A pushrod swings each left-hand aileron and elevator of a drone through a lever under the surface. Design that lever, one part for both.
- The rod runs fore and aft and ends in a ball link, held by an M3 screw. The link seats on the lever's outboard face, with the centre of its ball 5.5 mm off it.
- The screw's axis is 17 mm off the skin, and 18 mm ahead of a line that lies 22 mm behind the hinge.
- On that line, behind the 1 mm skin, is a plywood block 28 x 15 x 6 mm, its length along the span. It has two 1.6 mm pilot holes, 12 and 22.5 mm inboard of the link's seat. The lever is glued to the skin with epoxy as well as screwed.
- A stalled servo puts 3.2 N m on a 28 mm arm, so the rod pushes or pulls with 114 N.
- Outdoors, in the slipstream.
- 300 a year.

The link wants an upright face and the block a flat one at right angles to it, so I bend the lever from one piece of 2 mm sheet. 5052-H32 takes the 2 mm inside radius without cracking and resists weather bare.

The upright lies parallel to the rod. On edge, 114 N x 13 mm on a section 2 mm thick and 18 mm deep gives only 14 MPa in bending. But the ball stands 6.5 mm off the middle of the sheet and bends the forward reach flatwise: 114 x 6.5 = 741 N mm on a section 12 mm deep and 2 mm thick gives 93 MPa. 5052-H32 yields at about 190 MPa, so it holds. The bend is worked harder. Where the foot leaves the skin, 114 x 16 = 1,824 N mm twists a section 18 mm wide and 2 mm thick and shears it by about 82 MPa. The sheet yields in shear at about 110 MPa, so the bend holds too, with less to spare. The upright narrows forward to a rounded end of 5.5 mm radius round a 3.1 mm hole. Reaching forward brings the link close to the hinge line while the foot stays on its block.

The foot is 18 mm wide, but beyond the block's 15 mm only thin skin backs it. The rod tips it with 114 x 17 = 1,940 N mm, and half the block's width, 7.5 mm, holds the pull to about 129 N on each of the two 2.2 mm tapping screws. Their holes are 2.5 mm.

The rod also twists the foot on the skin, as the ball lies 17.5 and 28 mm outboard of the screws. Alone, the nearer screw would take 304 N sideways and the other 190 N, in holes that leave them play. So the glue carries the twist: over 18 x 23 mm it is sheared by about 1.4 MPa, which epoxy bears if both faces are sanded first.

The model, in FreeCAD:

```python
"""Left horn, drawn upside down: z runs down from the skin, x aft from the line through the block's pilot holes, and y outboard from the upright's inboard face."""

import math

import FreeCAD as App
import Part
from FreeCAD import Vector

SCREW_HOLE = 2.5
HORN_SHEET = 2
HORN_FOOT = (18, 25)
HORN_SCREWS = (10, 20.5)
HORN_BALL = (-18, 17)


def angle_bracket(width, foot, screws, hole, upright):
    """Sheet bent to a right angle: the foot lies on z = 0 and runs along +y, the upright stands behind y = 0."""
    t = HORN_SHEET
    x = -width / 2

    def bend_middle(radius):
        offset = radius * math.sqrt(0.5)
        return Vector(x, t - offset, 2 * t - offset)

    profile = Part.Wire([
        *Part.makePolygon([
            Vector(x, t, t), Vector(x, foot, t), Vector(x, foot, 0), Vector(x, t, 0),
        ]).Edges,
        Part.Arc(Vector(x, t, 0), bend_middle(2 * t), Vector(x, -t, 2 * t)).toShape(),
        Part.makeLine(Vector(x, -t, 2 * t), Vector(x, 0, 2 * t)),
        Part.Arc(Vector(x, 0, 2 * t), bend_middle(t), Vector(x, t, t)).toShape(),
    ])
    bracket = Part.Face(profile).extrude(Vector(width, 0, 0))
    bracket = bracket.fuse(upright.extrude(Vector(0, -t, 0))).removeSplitter()
    for y in screws:
        bracket = bracket.cut(Part.makeCylinder(hole / 2, 3 * t, Vector(0, y, -t)))
    return bracket


def horn_upright():
    half, knee = HORN_FOOT[0] / 2, 2 * HORN_SHEET
    ball_x, ball_z = HORN_BALL
    radius = 5.5

    def on_eye(angle):
        return Vector(ball_x + radius * math.cos(angle), 0, ball_z + radius * math.sin(angle))

    def tangent_point(x, z, side):
        dx, dz = x - ball_x, z - ball_z
        return on_eye(math.atan2(dz, dx) + side * math.acos(radius / math.hypot(dx, dz)))

    top = tangent_point(half, knee + 6, 1)
    bottom = tangent_point(-half, knee + 3, -1)
    outline = Part.Wire([
        *Part.makePolygon([
            bottom,
            Vector(-half, 0, knee + 3),
            Vector(-half, 0, knee),
            Vector(half, 0, knee),
            Vector(half, 0, knee + 6),
            top,
        ]).Edges,
        Part.Arc(top, on_eye(math.pi), bottom).toShape(),
    ])
    ball_hole = Part.makeCircle(3.1 / 2, Vector(ball_x, 0, ball_z), Vector(0, 1, 0))
    return Part.Face(outline).cut(Part.Face(Part.Wire(ball_hole)))


def make_right_horn():
    return angle_bracket(*HORN_FOOT, HORN_SCREWS, SCREW_HOLE, horn_upright())


def make_left_horn():
    return make_right_horn().mirror(Vector(0, 0, 0), Vector(0, 1, 0))


result = make_left_horn()
Part.show(result)
```
